Pupils plug servos and sensors into this circuit board, which sits on a small robot's deck. Measure from its centre, x to the left and y to the rear.

An Arduino Nano plugs in from above: two rows of 15 pins at 2.54 mm, 15.24 mm apart, USB end to the rear. Its 8 analog and 14 digital channels each need signal, supply and ground pins, 0.64 mm square at 2.54 mm. Also soldered in are two four-pin headers, one single pin, a two-pin power inlet (2.5 mm pitch), a slide switch (three pins 1.2 x 0.4 mm at 4.7 mm) and a barrel socket with three lugs 2.3 x 0.8 mm. The deck takes M3 screws at (23, 25) and (8.5, -25). A battery stands at x = 29.5; the deck ends at y = 30. Servo current reaches 2.8 A. Build 50 a year, for indoor use.

The drilling pattern is the real design here. I use 1.6 mm FR4, etched and drilled by a board maker, 54 x 58 mm, which leaves 2.5 mm to the battery.

The controller's sockets stand in the middle, at x = ±7.62. The analog channels lie on one side and the digital ones on the other, each as three parallel rows from 13.97 to 19.05 mm out, so a three-pin plug sits across them and stays clear of the controller. Barrel socket, inlet and switch share the rear, where leads arrive.

A 0.64 mm square pin measures 0.91 mm across its corners, so its holes are 1 mm. The switch's pins get 1.6 mm holes and the barrel lugs 3 x 1 mm slots. Four rows of six spare holes run along the sides for pupils' own additions.

Of four 3.2 mm holes, two take the screws and two lie over plain supports. The front edge has a tongue 2.5 mm deep.

In 35 µm copper on an outer face, the servos' 2.8 A needs a track about 1.25 mm wide to stay within a 10 °C rise; an ordinary 0.25 mm signal track would bear only 0.9 A. So the servo supply and its ground return run 2 mm wide under the board, which keeps the rise near 5 °C. Where they pass along a row, the soldered pins fill the holes.

The supply goes from the inlet through the switch to digital channels D0 to D9, counted from the front, and to A0, the rearmost analog one. It keeps clear of the other supply pins, which belong to the controller's own 5 V. Supply and ground lie at least 0.35 mm apart.

The model doesn't have the thin tracks yet, for the signals, the controller's 5 V, the barrel socket, and the grounds of the controller, the four-pin headers, A6 and A7. The upper face is free for them; they must be drawn before the board is ordered.

The model, in build123d:

```python
"""Expansion board."""

from build123d import *

RIGHT, LEFT = -1, 1
SIDES = (RIGHT, LEFT)
PITCH = 2.54
PIN_HOLE = 1
PCB = 1.6
TRACK_W, TRACK_T, TRACK_BEND = 2, 0.035, 2  # copper under the board, for the servos' 2.8 A
BOARD_W = 54
BOARD_L = 58
BOARD_STEP, BOARD_TONGUE = 2.5, (-22, 11)
BOARD_HOLE = 3.2
OPEN_HOLES = [(-23, 25), (-19.5, -25)]  # 4 from the edges
SCREWED_HOLES = [(23, 25), (8.5, -25)]
ANALOG_WAYS, ANALOG_Y = 8, -4 * PITCH
DIGITAL_WAYS, DIGITAL_Y = 14, -2 * PITCH
ROW_X = {"signal": 7.5 * PITCH, "supply": 6.5 * PITCH, "ground": 5.5 * PITCH}
BUS_WAYS, BUS_X, BUS_Y = 4, PITCH, -8.5 * PITCH
TAP_AT = (-9.5 * PITCH, 7.5 * PITCH)  # a single 5 V pin
EDGE_X, EDGE_WAYS, EDGE_YS = 9.5 * PITCH, 6, (-7 * PITCH, 0)  # spare solder holes
JACK_X, JACK_Y = -14.5, 16.5  # barrel socket 5.5 x 2.1, by its inner lug
JACK_LUGS = [(0, 0, 0), (0, 6, 0), (-4.7, 3, 90)]
LUG_SLOT = 3
INLET_X, INLET_Y, INLET_PITCH = 22.2, 17.2, 2.5  # by its pins
SWITCH_X = 14.3
SWITCH_Y = 21.5
SWITCH_PITCH = 4.7
SWITCH_HOLE = 1.6
NANO_WAYS = 15
NANO_ROWS = 6 * PITCH
NANO_Y = 2.5 * PITCH


def row(ways, pitch=PITCH):
    return [(n - (ways - 1) / 2) * pitch for n in range(ways)]


HEADERS = {  # x, y and ways of each row of pins; all run along y
    **{f"analog {name}": (-x, ANALOG_Y, ANALOG_WAYS) for name, x in ROW_X.items()},
    **{f"digital {name}": (x, DIGITAL_Y, DIGITAL_WAYS) for name, x in ROW_X.items()},
    "i2c": (-BUS_X, BUS_Y, BUS_WAYS),
    "serial": (BUS_X, BUS_Y, BUS_WAYS),
    "tap": (*TAP_AT, 1),
}
SOCKETS = [(side * NANO_ROWS / 2, NANO_Y, NANO_WAYS) for side in SIDES]
EDGE_ROWS = [(side * EDGE_X, y, EDGE_WAYS) for side in SIDES for y in EDGE_YS]
BOARD_OUTLINE = [
    (-BOARD_W / 2, BOARD_L / 2), (-BOARD_W / 2, BOARD_STEP - BOARD_L / 2),
    (BOARD_TONGUE[0] - BOARD_STEP, BOARD_STEP - BOARD_L / 2), (BOARD_TONGUE[0], -BOARD_L / 2),
    (BOARD_TONGUE[1], -BOARD_L / 2), (BOARD_TONGUE[1] + BOARD_STEP, BOARD_STEP - BOARD_L / 2),
    (BOARD_W / 2, BOARD_STEP - BOARD_L / 2), (BOARD_W / 2, BOARD_L / 2),
]

TRACKS = [  # middle lines; D0 is at the front, A0 at the rear
    # supply, from the inlet to the switch
    [(23.45, INLET_Y), (23.45, 18.5), (20.45, SWITCH_Y), (SWITCH_X, SWITCH_Y)],
    # supply, from the switch round the front of D0 to A0
    [(SWITCH_X, SWITCH_Y - SWITCH_PITCH), (SWITCH_X, 14), (21.59, 14), (21.59, -24.13), (12.7, -24.13), (11.4, -22.04), (11.4, -15.8),
     (-11.4, -15.8), (-11.4, -20.97), (-21.59, -20.97), (-21.59, 1.27), (-16.51, 1.27), (-16.51, -1.27)],
    # ground, from the inlet between two of the switch's pins to the digital row
    [(20.95, INLET_Y), (19, 19.15), (11, 19.15), (11, 14.7), (13.97, 11.73), (13.97, -21.59)],
    # ground, from the digital row to A0
    [(13.5, -13.4), (-13.97, -13.4), (-13.97, -1.27)],
]
SUPPLY_ROW_Y, SUPPLY_ROW_L = -11.265, 27.07  # supply along D0 to D9; it ends short of D10


def track(points):
    """The copper along these points, round at both ends."""
    with BuildLine() as middle:
        FilletPolyline(*points, radius=TRACK_BEND)
    return Face(middle.wire().offset_2d(TRACK_W / 2))


with BuildPart() as board:
    with BuildSketch():
        Polygon(*BOARD_OUTLINE, align=None)
        with Locations(*[Location((JACK_X + x, JACK_Y + y), turn) for x, y, turn in JACK_LUGS]):
            SlotOverall(LUG_SLOT, PIN_HOLE, mode=Mode.SUBTRACT)
    extrude(amount=PCB)
    with BuildSketch():
        add([track(points) for points in TRACKS])
        with Locations((ROW_X["supply"], SUPPLY_ROW_Y)):
            SlotOverall(SUPPLY_ROW_L, TRACK_W, rotation=90)
    extrude(amount=-TRACK_T)
    with Locations(*OPEN_HOLES, *SCREWED_HOLES):
        Hole(BOARD_HOLE / 2)
    with Locations(*[(x, y + along) for x, y, ways in [*HEADERS.values(), *SOCKETS, *EDGE_ROWS] for along in row(ways)]):
        Hole(PIN_HOLE / 2)
    with Locations(*[(INLET_X + x, INLET_Y) for x in row(2, INLET_PITCH)]):
        Hole(PIN_HOLE / 2)
    with Locations(*[(SWITCH_X, SWITCH_Y + y) for y in row(3, SWITCH_PITCH)]):
        Hole(SWITCH_HOLE / 2)

result = board.part
```
